We need the driven gear of a spur stage in a robot wrist. The pinion has 24 teeth of module 2, turns at up to 6,900 rpm with 16 N m at peak, and lies 60 mm away. The stage must slow it by 1.5. The gear sits on a hollow shaft with a seat ground to 27.01 mm, against a shoulder, and drives it through a DIN 6885 key, 6 × 4 × 10 mm, sunk 2.5 mm into the shaft. Two similar gears turn at other speeds on either side, with 22 mm between their faces for this gear and whatever holds it. It runs in oil and reverses constantly, so play matters. Plan on 1,500 a year.

Slowing 24 teeth by 1.5 takes 36, and at module 2 that also gives the 60 mm centre distance.

The width is 12 mm, which leaves 10 of the 22 mm for running gaps and a circlip. At peak the tooth force is 16 / 0.024 = 670 N. Bending is light, but the flanks see roughly 660 MPa of contact pressure, too much for soft steel over a long life. So I use 16MnCr5, hobbed and case-hardened, with the bore ground afterwards. The flanks are ground by a gear shop.

The disc stays solid: at 76 mm across, a thinned web would save little and cost another cut. The 27.00 mm bore makes a light press on its seat, and a broached keyway carries the reversing torque. The teeth are thinned by 0.12 mm so that they run free. Both ends of the bore are chamfered for pressing.

The part in CadQuery (millimetres):

```python
"""A5 wheel."""

import math
import cadquery as cq


def polar(r, angle):
    return r * math.cos(math.radians(angle)), r * math.sin(math.radians(angle))


LOW_KEY = (6, 4, 10, 2.5)
MODULE = 2
WHEEL_TEETH = 36
GEAR_WIDTH = 12
BACKLASH = 0.12
WHEEL_BORE = {"A4": 45, "A5": 27, "A6": 15}


def keyway_top(d, key):
    return d / 2 - key[3] + key[1] + 0.3


def keyway(d, key, z0, z1):
    top = keyway_top(d, key)
    return cq.Workplane("XY", origin=(0, 0, z0)).center(top / 2, 0).rect(top, key[0]).extrude(z1 - z0)


def tooth_gaps(count, module, backlash, z0, z1):
    """Involute gaps, 20 degrees, with a tooth on +x."""
    pitch, angle = module * count / 2, math.radians(20)
    base, root, tip = pitch * math.cos(angle), pitch - 1.25 * module, pitch + module + 0.2
    involute = lambda a: math.tan(a) - a
    half = lambda r: math.degrees(math.pi / 2 / count + backlash / 2 / pitch - involute(angle) + involute(math.acos(min(1, base / r))))
    radii = (base, (base + tip) / 2, tip)
    flanks = [[polar(r, side * half(r)) for r in radii] for side in (-1, 1)]
    feet = [polar(root, side * half(root)) for side in (-1, 1)]
    gap = (
        cq.Workplane("XY", origin=(0, 0, z0))
        .moveTo(*feet[0])
        .lineTo(*flanks[0][0])
        .threePointArc(flanks[0][1], flanks[0][2])
        .lineTo(*flanks[1][2])
        .threePointArc(flanks[1][1], flanks[1][0])
        .lineTo(*feet[1])
        .threePointArc((root, 0), feet[0])
        .close()
        .extrude(z1 - z0)
        .val()
    )
    return cq.Workplane("XY").polarArray(0, 180 / count, 360, count).eachpoint(lambda loc: gap.moved(loc))


def wheel_profile(teeth, bore):
    r, tip = bore / 2, MODULE * (teeth + 2) / 2
    return [(r, 0.5), (r + 0.5, 0), (tip, 0), (tip, GEAR_WIDTH), (r + 0.5, GEAR_WIDTH), (r, GEAR_WIDTH - 0.5)]


teeth = WHEEL_TEETH
bore = WHEEL_BORE["A5"]

result = (
    cq.Workplane("XZ")
    .polyline(wheel_profile(teeth, bore))
    .close()
    .revolve(360, (0, 0, 0), (0, 1, 0))
    .cut(tooth_gaps(teeth, MODULE, BACKLASH, -1, GEAR_WIDTH + 1))
    .cut(keyway(bore, LOW_KEY, -1, GEAR_WIDTH + 1))
)
```
